A flat ring heater is clamped against the underside of a pump's boiler. Neither heater nor clamp plate is perfectly flat, and where the heater lifts off it burns out. This piece lies between the two and evens out the pressure.

- Heater and clamp plate: rings, 100 mm outside, 38 mm inside.
- Three M6 studs pass through on a radius of 37 mm, 120° apart, the first at 60°.
- The heater's two cold ends, 6.5 mm thick, pass through on a radius of 33 mm, at +20° and -20°.
- Gap between heater and clamp plate before tightening: 1.5 mm.
- The heater can reach 550 °C.
- It is replaced whenever the heater is.
- 200 a year, plus spares.

To spread the clamping force, the piece must yield where the gap is tight and still press where it is wide. A flat sheet cannot do that, so this one has 18 dimples, each 1 mm high, which flatten by different amounts as the nuts are tightened. That also makes it a single-use part.

Twelve dimples stand on a 45 mm radius and six on 24 mm, so the heater is pressed near both its outer and inner edges. With 0.5 mm sheet the height is 1.5 mm, which fills the gap before tightening.

Stainless 304L stands the heat, and in this thickness it should give under three M6 nuts, which is still to be tested. The outline and holes are laser cut and the dimples then pressed in. Stud holes are 7 mm. The holes for the cold ends are 9 mm, which leaves 1.25 mm all round.

CAD program (CadQuery, mm):

```python
"""Crush plate."""

import cadquery as cq

HEATER_D = 100
HEATER_BORE = 38
LEG_R = 33
LEG_ANGLE = 20
LEG_HOLE = 9
STUD_R = 37
STUD_HOLE = 7
CRUSH_T, DIMPLE_D, DIMPLE_H, DIMPLES = 0.5, 3, 1, ((45, 12), (24, 6))


def heater_plate(thick, d=HEATER_D, hole=HEATER_BORE, stud_hole=STUD_HOLE):
    return (
        cq.Workplane("XY")
        .circle(d / 2)
        .circle(hole / 2)
        .polarArray(STUD_R, 60, 360, 3)
        .circle(stud_hole / 2)
        .polarArray(LEG_R, -LEG_ANGLE, 2 * LEG_ANGLE, 2)
        .circle(LEG_HOLE / 2)
        .extrude(thick)
    )


part = heater_plate(CRUSH_T)
cone = cq.Solid.makeCone(DIMPLE_D / 2 + DIMPLE_H, DIMPLE_D / 2, DIMPLE_H)
for r, n in DIMPLES:
    dimples = (
        cq.Workplane("XY")
        .polarArray(r, 180 / n, 360, n)
        .eachpoint(lambda loc: cone.moved(loc))
    )
    part = part.union(dimples.translate((0, 0, CRUSH_T))).cut(dimples)

result = part
```
